- Hangs from a lever and holds the roller that runs on a cam below, so that the cam can raise the lever.
- Datum: the roller's axis, in the plane of the groove's floor in the lever; y to the rear, z up.
- Lever: the groove is 7.04 wide and open to the rear. The lever's body lies from z = 8.4 to 15 and reaches 3 mm in front of the floor. It has an M2.5 thread at z = 11.7.
- Roller: a ball bearing, 4 x 9 mm, 4 wide, inner ring 5.6 across, its middle at y = 5.5.
- The cam's track begins at y = 3.
- A pin that holds a spring enters the right side at y = 0, z = 4. Its shank is 1.97 mm across and is glued in with retaining compound.
- Load: 19 N up at the roller, 9 N down at the spring.
- The roller's height must need no setting.
- 40 a year, dry.

The roller pushes upward, so the arm should bear against the lever and not hang on its screw's friction. Below z = 8.4 the arm is 5 mm thick. Above that it thins to 3 and lies in the groove. The step is a shoulder that butts under the lever and fixes the roller's height. The groove keeps the 7 mm wide arm upright, and one M2.5 screw holds it.

The roller stands behind the shoulder, which bends the arm: about 120 N mm on what the screw's hole leaves of the 7 x 3 section, or 20 MPa.

The lower end is rounded to 3.5 mm radius, 1 mm inside the roller's rim, so it cannot touch the cam. A boss 5.6 mm across and 0.5 high meets the bearing's inner ring only and lets the outer ring turn. The roller's pin is pressed into a bore 0.03 mm under 4. The hole for the spring's pin crosses the thick part.

Milled C45, nickel plated.

The part in build123d (millimetres):

```python
"""Follower arm."""

from build123d import *

X, Y, Z = Vector(1, 0, 0), Vector(0, 1, 0), Vector(0, 0, 1)
CUT = Mode.SUBTRACT
RISING = (Align.CENTER, Align.CENTER, Align.MIN)
CLEAR = {2: 2.4, 2.5: 2.9, 3: 3.4, 5: 5.5}
B684 = (4, 5.6, 9, 4)  # bore, inner ring, outside, width
LEAD_IN = 0.3
PRESS = 0.03
BASE_T = 6
BASE_Z = 2.5
RAIL_L = 150
RAIL = Vector(-RAIL_L, 0, BASE_Z + BASE_T)
SCREW_H = 12.5
AXIS_Z = RAIL.Z + SCREW_H
PIN_D = 2
BLOCK_X = -107
BLOCK_TOP = 7.5
SUB = Vector(BLOCK_X, 0, AXIS_Z + BLOCK_TOP)
SUB_T = 12
DECK_T = 6
DECK = SUB + Z * (SUB_T + DECK_T)
VANE = Vector(-92.5, -7.5, DECK.Z + 20)
CAM_R = 6.5
CAM_HIGH = 8.5
OVERTRAVEL = 0.5  # cancels out of ARM.Z
LIFT = CAM_HIGH - CAM_R - OVERTRAVEL
ROLLER_Z = VANE.Z + CAM_R + OVERTRAVEL + B684[2] / 2
PIVOT = Vector(-117.5, 17.5, DECK.Z + 44.7)  # on the lever's near face
LEVER_H = 6.6
ARM_W, ARM_T, ARM_H, ARM_INSET, ARM_BOSS, ARM_SHOULDER = 7, 3, 18.5, 3, 0.5, 2
ARM = Vector(VANE.X, PIVOT.Y + ARM_INSET, ROLLER_Z + LIFT)
ARM_PIN = Vector(ARM_W / 2, 0, 4)
ARM_SCREW = Vector(0, ARM_T, PIVOT.Z - ARM.Z)


def span(u, v, radius=0, mode=Mode.ADD):
    """A rectangle from u[0] to u[1] and from v[0] to v[1]."""
    with Locations((sum(u) / 2, sum(v) / 2)):
        if radius:
            RectangleRounded(u[1] - u[0], v[1] - v[0], radius, mode=mode)
        else:
            Rectangle(u[1] - u[0], v[1] - v[0], mode=mode)


def both(width):
    return (-width / 2, width / 2)


def bore(places, way, d, depth, point=False, lead=0):
    """Holes from each place along way, with a drill's point or a lead-in."""
    with Locations(*[Plane(origin=place, z_dir=way) for place in places]):
        Cylinder(d / 2, depth, align=RISING, mode=CUT)
        if lead:
            Cone(d / 2 + lead, d / 2, lead, align=RISING, mode=CUT)
        if point:
            with Locations((0, 0, depth)):
                Cone(d / 2, 0, 0.3 * d, align=RISING, mode=CUT)


with BuildPart() as arm:
    with BuildSketch(Plane.XZ.offset(ARM_SHOULDER)):
        span(both(ARM_W), (0, ARM_H))
        Circle(ARM_W / 2)
    extrude(amount=-ARM_SHOULDER - ARM_T)
    with BuildSketch(Plane.XZ):  # the shoulder that is left bears under the lever
        span(both(ARM_W), (ARM_SCREW.Z - LEVER_H / 2, ARM_H))
    extrude(amount=ARM_SHOULDER, mode=CUT)
    with BuildSketch(Plane.XZ):
        Circle(B684[1] / 2)  # the boss bears on the inner ring only
    extrude(amount=-ARM_T - ARM_BOSS)
    bore([Y * (ARM_T + ARM_BOSS)], -Y, B684[0] - PRESS, ARM_SHOULDER + ARM_T + ARM_BOSS, lead=LEAD_IN)
    bore([ARM_SCREW], -Y, CLEAR[2.5], ARM_T)
    bore([ARM_PIN], -X, PIN_D, ARM_W, lead=LEAD_IN)

result = arm.part
```
